Design the rod that carries a gripper's closing force, 360 N at peak and mostly in pull, along the inside of a hollow shaft with a 5.1 mm bore. At the rear it takes a 3 mm cross pin that is slipped in during assembly. At the front, 36.2 mm ahead, it holds a second 3 mm pin, parallel to the first, that two rockers hook onto, one on each side; their inner faces are 3.1 mm apart, and as they swing their edges reach 5.4 mm behind that pin. There is 3.8 mm of room ahead of the front pin's centre and 4 mm behind the rear one's. It slides up to 13 mm at each grip, in grease. One per machine, 300 machines a year.

The bore settles the diameter: 5 mm ground bar, with 0.1 mm of play. Both pins take 3 mm out of it, so what remains beside them decides the material. The front end is milled to a tongue 2.8 thick, which leaves 0.15 mm to each rocker and about 4.9 mm² of steel at the hole. 360 / 4.9 = 73 MPa, which pre-hardened 42CrMo4 carries with ample reserve for the hole's edge, and without a heat treatment that might bend a thin rod.

The tongue is 9 mm long and ends 5.7 mm behind the pin, just past the rockers' reach. The front hole is reamed to 2.98 to hold its pin by press fit, and the rear one to 3.03 so that its pin slides in by hand. Each end stands 3.3 mm beyond its pin, inside both limits. The rod is blackened.

The model, in build123d:

```python
"""Push rod."""

import math
from build123d import *

LEAD = 0.3  # lead-in chamfer of small seats and ends
PIN_PRESS = 2.98
PIN_SLIP = 3.03
SLIDE_BEARING = (15, 24, 5, 17.9)  # 6802
DRIVER_Z = -22
DRIVER_LIP_T = 1.2
SLEEVE_PIN_Z = -DRIVER_LIP_T - SLIDE_BEARING[2] / 2
CROSS_PIN_Z = DRIVER_Z + SLEEVE_PIN_Z
ROD_D, ROD_END, TONGUE_T, TONGUE_L = 5, 3.3, 2.8, 9  # push rod
PIVOT_Z = 10.5
ROD_PITCH = PIVOT_Z - CROSS_PIN_Z
DOWN = (Align.CENTER, Align.CENTER, Align.MAX)
FACING = {"+X": Rot(0, 90, 0), "-X": Rot(0, -90, 0), "+Y": Rot(-90, 0, 0), "-Y": Rot(90, 0, 0), "+Z": Rot(0, 0, 0), "-Z": Rot(180, 0, 0)}


def facing(way, *points):
    """Places on a face that looks the given way."""
    return [Pos(point) * FACING[way] for point in points]


def hole(d, depth, lead=0):
    Cylinder(d / 2, depth, align=DOWN, mode=Mode.SUBTRACT)
    if lead:
        Cone(d / 2, d / 2 + lead, lead, align=DOWN, mode=Mode.SUBTRACT)


def steps(*lengths):
    """The outline of a turned piece from (diameter, from, to, chamfer at from, chamfer at to), as (radius, z)."""
    points = []
    for d, start, end, first, last in lengths:
        way = math.copysign(1, end - start)
        points += [(d / 2 - first, start), (d / 2, start + way * abs(first))] if first else [(d / 2, start)]
        points += [(d / 2, end - way * abs(last)), (d / 2 - last, end)] if last else [(d / 2, end)]
    return points


def half_section(outside, inside=None):
    """The sketch that is revolved: an outline and its bore, both running the same way."""
    inside = inside or [(0, outside[0][1]), (0, outside[-1][1])]
    with BuildSketch(Plane.XZ) as section:
        Polygon(*outside, *inside[::-1], align=None)
    return section.sketch


ROD_OUT = steps((ROD_D, ROD_END, -ROD_PITCH - ROD_END, LEAD, LEAD))

with BuildPart() as rod:
    revolve(half_section(ROD_OUT), Axis.Z)
    with BuildSketch(Plane.XY.offset(ROD_END)):
        Circle(ROD_D)
        Rectangle(2 * ROD_D, TONGUE_T, mode=Mode.SUBTRACT)
    extrude(amount=-TONGUE_L, mode=Mode.SUBTRACT)
    for z, d in ((0, PIN_PRESS), (-ROD_PITCH, PIN_SLIP)):
        with Locations(*facing("+Y", (0, ROD_D / 2, z))):
            hole(d, ROD_D)

result = rod.part
```
